Two of these hold the lid of a rack-mounted patch panel, so 40,000 a year. An installer turns them with bare fingers, perhaps with a screwdriver if one has been overtightened.

Datum is the lid's outer face at the screw's axis. The lid is 1 mm steel with a 5 mm hole. Directly under it lies a steel tab with 2.5 mm of M4 thread, and there is free space below that. The face is tilted 22.5 degrees and the axis stands square to it. The rack unit above begins 13.4 mm vertically over the datum, and the lid's end is 8 mm to the side; the screw may pass neither. It is used indoors, and loads are finger-tight clamping only.

Fingers need a head they can get around, and the room above is limited. The head is 10.5 mm across and 6 high, on a 7 mm shoulder that lifts it 4.5 mm off the lid. Tilted, it rises at most 10.5 x cos 22.5° + 5.25 x sin 22.5° = 11.7 mm, inside the 13.4 allowed. Its 5.25 mm radius stays within the 8 mm to the lid's end.

The shoulder overlaps the 5 mm hole by 1 mm all round and clamps the sheet. The M4 shank is 6 mm long: 1 mm passes the lid, 2.5 fill the thread, and the rest, with a chamfered tip, helps to find the hole. A slot 1.2 wide and 1.5 deep takes a screwdriver.

It is cold headed from C10C steel, which wastes less than turning a 10.5 mm bar down to 4. The knurl and thread, both drawn smooth, are rolled, and the screw is nickel plated.

CAD program (OpenSCAD, mm):

```openscad
// Thumbscrew. M4; the shoulder bears on z = 0.

$fn = 96;

HEAD_D = 10.5;
HEAD_H = 6;
HEAD_R = 1;
SHOULDER_D = 7;
SHOULDER_H = 4.5;
THREAD_L = 6;
THREAD_R = 2;
THREAD_CHAMFER = 0.4;
DRIVE_W = 1.2;
DRIVE_DEEP = 1.5;

eps = 0.01;

module head_profile() {
    hull() {
        square([HEAD_D / 2 - HEAD_R, HEAD_H]);
        for (y = [HEAD_R, HEAD_H - HEAD_R])
            translate([HEAD_D / 2 - HEAD_R, y])
                circle(r = HEAD_R);
    }
}

module thread_profile() {
    polygon([
        [0, -THREAD_L],
        [THREAD_R - THREAD_CHAMFER, -THREAD_L],
        [THREAD_R, -THREAD_L + THREAD_CHAMFER],
        [THREAD_R, eps],
        [0, eps]
    ]);
}

module screw() {
    difference() {
        rotate_extrude() {
            translate([0, SHOULDER_H])
                head_profile();
            square([SHOULDER_D / 2, SHOULDER_H + eps]);
            thread_profile();
        }
        translate([-HEAD_D, -DRIVE_W / 2, SHOULDER_H + HEAD_H - DRIVE_DEEP])
            cube([2 * HEAD_D, DRIVE_W, DRIVE_DEEP + eps]);
    }
}

screw();
```
